Torque for a driven wheel of a heavy cart comes from a gearbox inboard and has to reach the wheel's hub outboard; the wheel's weight rests on a separate hollow spindle with a 59 mm bore, through which this part passes. With the hub's outer face as datum, the gearbox's hollow output has an involute spline from 332 to 407 mm inward, of 54 teeth, module 1 and 25 degrees pressure angle. The hub is 176 mm across, with a 130 mm bearing bore, eight M12 threads on a 153 mm circle and, on the same circle, four 12 mm dowels standing 12 mm out. The torque is 4,270 N m, with peaks of 5,500, in both directions. The part also closes the hub and lets grease in by an M10 x 1 nipple. Twenty a year.

Since the shaft carries torque alone, it can be slim enough for the spindle. It is turned in one piece with its flange from quenched and tempered 42CrMo4, so no joint between them has to carry the peak.

The shaft is 56 mm, 1.5 clear of the bore all round. Its spline is hobbed over the last 70 mm. Behind it a neck of 51 mm, just under the tooth roots, lets the hob run out. The neck is the weakest section: 5,500 N m gives 211 MPa of shear there.

The flange is the hub's cap, 176 across and 12 thick, with a pilot in the bearing bore. Four reamed holes take the dowels, which alone could carry the peak at 159 MPa; the eight screws hold the flange down. A 3 mm fillet joins shaft and pilot. The nipple's hole runs in along the axis to a cross hole 12 mm inside the hub's face.

The model, in CadQuery:

```python
"""Half shaft. Fully floating: its flange is the rear wheel's hub cap, and drives the hub by four dowels."""

import math
import cadquery as cq

CLEAR = {4: 4.5, 5: 5.5, 6: 6.6, 8: 9, 10: 11, 12: 13.5, 16: 17.5, 20: 22}  # ISO 273 medium
DOWEL_D = 12
SKIM = 0.5  # taken off a seat after welding
TYRE_W = 305
HUB_NOSE_D = 176
HUB_OUT_S = TYRE_W - 63
OUTER_BEARING = (75, 130, 33.25, 31, 27)  # 32215
CAP_STEPS = ((HUB_NOSE_D, 12), (128, 24), (110, 36))  # diameter, height
CAP_PILOT = 3
CAP_PCD = 153
CAP_SCREWS = 8
CAP_DOWELS = 4
NIPPLE_D, NIPPLE_PITCH, NIPPLE_THREAD, GREASE_D = 10, 1, 9, 4
BRACKET_PLATE = 35
BRACKET_S = -26
BRACKET_T = BRACKET_PLATE - 2 * SKIM
REDUCER_S = BRACKET_S - BRACKET_T
SHAFT_END_S = REDUCER_S - 100
SHAFT_GREASE = 12
SPLINE_TEETH, SPLINE_MODULE, SPLINE_ANGLE, SPLINE_L, SPLINE_PLAY = 54, 1, 25, 70, 0.1
SHAFT_D, SPLINE_ROOT = SPLINE_MODULE * (SPLINE_TEETH + 2), SPLINE_MODULE * (SPLINE_TEETH - 2.5)
NECK_D, NECK_L, NECK_RAMP = 51, 18, 6  # the hob runs out here
RUN = 0.06
PRESS = 0.05


def turned(*corners):
    """A turned piece, from the (diameter, z) corners of its half section."""
    return cq.Workplane("XZ").polyline([(d / 2, z) for d, z in corners]).close().revolve(360, (0, 0, 0), (0, 1, 0))


def grease_way(top, depth):
    """A nipple's thread, a way down from it, and a cross hole out along +y."""
    drill_d = NIPPLE_D - NIPPLE_PITCH
    bottom = top - depth - GREASE_D
    way = turned(
        (0, top),
        (NIPPLE_D, top),
        (NIPPLE_D, top - NIPPLE_THREAD),
        (drill_d, top - NIPPLE_THREAD),
        (drill_d, bottom),
        (0, bottom - 0.3 * drill_d),  # the drill's point
    )
    cross = cq.Workplane("XZ", origin=(0, 0, top - depth)).circle(GREASE_D / 2).extrude(-SHAFT_D)
    return way.union(cross)


def circle_of(pcd, count, start=0):
    return [(pcd / 2 * math.cos(a), pcd / 2 * math.sin(a)) for a in (math.radians(start + 360 * k / count) for k in range(count))]


HUB_DOWELS = circle_of(CAP_PCD, CAP_DOWELS, 180 / CAP_SCREWS)


def cap_blank():
    """The stepped cap with its pilot and screw holes; its seat is z = 0."""
    pilot_d = OUTER_BEARING[1] - PRESS - RUN
    cap = cq.Workplane("XY").circle(pilot_d / 2).extrude(-CAP_PILOT).faces("<Z").edges().chamfer(0.5)
    for d, height in CAP_STEPS:
        cap = cap.union(cq.Workplane("XY").circle(d / 2).extrude(height).faces(">Z").edges().chamfer(2))
    screws = cq.Workplane("XY").pushPoints(circle_of(CAP_PCD, CAP_SCREWS)).circle(CLEAR[12] / 2).extrude(CAP_STEPS[0][1])
    return cap.cut(screws)


def spline(tip, root, thinned, z):
    """The outline of the involute spline, with a tooth on +x."""
    pitch_d, lean = SPLINE_TEETH * SPLINE_MODULE, math.radians(SPLINE_ANGLE)

    def flank(tooth, side, d):
        here = math.acos(pitch_d * math.cos(lean) / d)
        half = (math.pi * SPLINE_MODULE / 2 - thinned) / pitch_d + math.tan(lean) - lean - math.tan(here) + here
        a = 2 * math.pi * tooth / SPLINE_TEETH + side * half
        return (d / 2 * math.cos(a), d / 2 * math.sin(a))

    teeth = cq.Workplane("XY", origin=(0, 0, z)).moveTo(*flank(0, -1, root))
    for k in range(SPLINE_TEETH):
        if k > 0:
            teeth = teeth.lineTo(*flank(k, -1, root))
        teeth = (
            teeth.threePointArc(flank(k, -1, pitch_d), flank(k, -1, tip))
            .lineTo(*flank(k, 1, tip))
            .threePointArc(flank(k, 1, pitch_d), flank(k, 1, root))
        )
    return teeth.close()


end = SHAFT_END_S - HUB_OUT_S
neck = end + SPLINE_L + NECK_RAMP

splined = turned(
    (0, end), (NECK_D, end), (SHAFT_D, end + 3), (SHAFT_D, end + SPLINE_L), (NECK_D, neck), (0, neck)
).intersect(spline(SHAFT_D + 0.4, SPLINE_ROOT, SPLINE_PLAY, end).extrude(neck - end))

bar = turned(
    (0, neck), (NECK_D, neck), (NECK_D, neck + NECK_L), (SHAFT_D, neck + NECK_L + NECK_RAMP), (SHAFT_D, 0), (0, 0)
)

shaft = (
    bar.union(cap_blank())
    .edges()
    .filter(
        lambda e: e.geomType() == "CIRCLE"
        and abs(2 * e.radius() - SHAFT_D) < 0.1
        and abs(e.Center().z + CAP_PILOT) < 0.01
    )
    .fillet(3)
    .union(splined)
    .cut(grease_way(CAP_STEPS[-1][1], CAP_STEPS[-1][1] + SHAFT_GREASE))
    .cut(cq.Workplane("XY").pushPoints(HUB_DOWELS).circle(DOWEL_D / 2).extrude(CAP_STEPS[0][1]))
)

result = shaft
```
